A blank holder in a stamping die slides on two headed guide pins that hang from its plate. Each pin needs a cap on top, so 2 a year.

Measure from the pin's axis and the plate's top face. The pin's head, 48 mm in diameter, lies flush in a 49 mm recess. A tang 18 mm wide crosses the head from side to side and stands 8 mm above the plate.

The cap has two duties. It must drive the pin down with the plate when the ram strikes the holder at up to 0.5 m/s; pin and fittings weigh about 3 kg. It must also stop the pin from turning while an M16 screw in its lower end is tightened to about 350 N·m (0.2 x 110 kN x 16 mm).

The plate's outer edge is 31 mm from the axis. Along the feed, round blocks leave room from 82 mm before the axis to 88 mm behind it. Drawing oil is everywhere.

One flat block can do both jobs: cover the head, and grip the tang in a slot. It is milled from C45, since nothing slides on it.

The slot in the underside is 53 x 19 mm and 8.5 mm deep. That leaves the tang 0.5 mm on each flank and above. On both sides of the slot, solid metal lies over the pin's head and takes it down with the plate. The cap is 20 mm thick, so 11.5 mm remain over the slot.

Four M8 screws stand 18 mm across and 28 mm along the feed from the axis, outside the 49 mm recess. Their radius is 33 mm, so the tightening torque puts about 2.6 kN on each (350 N·m / (4 x 0.033 m)).

At 60 mm wide, the cap stops 1 mm inside the plate's edge. It is 142 mm long and sits 2 mm toward the rear, which keeps at least 13 mm from the round blocks. A shallow groove marks each screw.

The model, in CadQuery:

```python
"""Pin cap."""

import cadquery as cq

CLEAR, BORE = 9, 15  # M8
CORNER_BEVEL = 3
WITNESS_W = 3
WITNESS_DEPTH = 0.5
SHORT_WITNESS = 6  # the groove's reach beyond the counterbore; the two at -x run out at the cap's edge
HOLDER_PIN_SEAT_D = 49
TANG_W, TANG_H, TANG_PLAY, TANG_SLOT_R = 18, 8, 0.5, 4
CAP = (60, 142, 20)
CAP_SHIFT = 2
CAP_SEAT = 10
CAP_SCREWS = [(-18, 28), (-18, -28), (18, 28), (18, -28)]

witness_reach = BORE / 2 + SHORT_WITNESS
witness_length = witness_reach + WITNESS_W / 2

cap = (
    cq.Workplane("XY")
    .center(0, CAP_SHIFT)
    .box(*CAP, centered=(True, True, False))
    .edges("|Z")
    .chamfer(CORNER_BEVEL)
)

tang_slot = (
    cq.Workplane("XY")
    .box(
        HOLDER_PIN_SEAT_D + TANG_SLOT_R,
        TANG_W + 2 * TANG_PLAY,
        TANG_H + TANG_PLAY,
        centered=(True, True, False),
    )
    .edges("|Z")
    .fillet(TANG_SLOT_R)
)
cap = cap.cut(tang_slot)

# Counterbored screw holes
cap = (
    cap.faces(">Z")
    .workplane(origin=(0, 0, 0))
    .pushPoints(CAP_SCREWS)
    .cboreHole(CLEAR, BORE, CAP[2] - CAP_SEAT)
)

# A short groove from each screw, towards -x
witnesses = (
    cq.Workplane("XY", origin=(0, 0, CAP[2]))
    .pushPoints([(x - (witness_reach - WITNESS_W / 2) / 2, y) for x, y in CAP_SCREWS])
    .slot2D(witness_length, WITNESS_W)
    .extrude(-WITNESS_DEPTH)
)

result = cap.cut(witnesses)
```
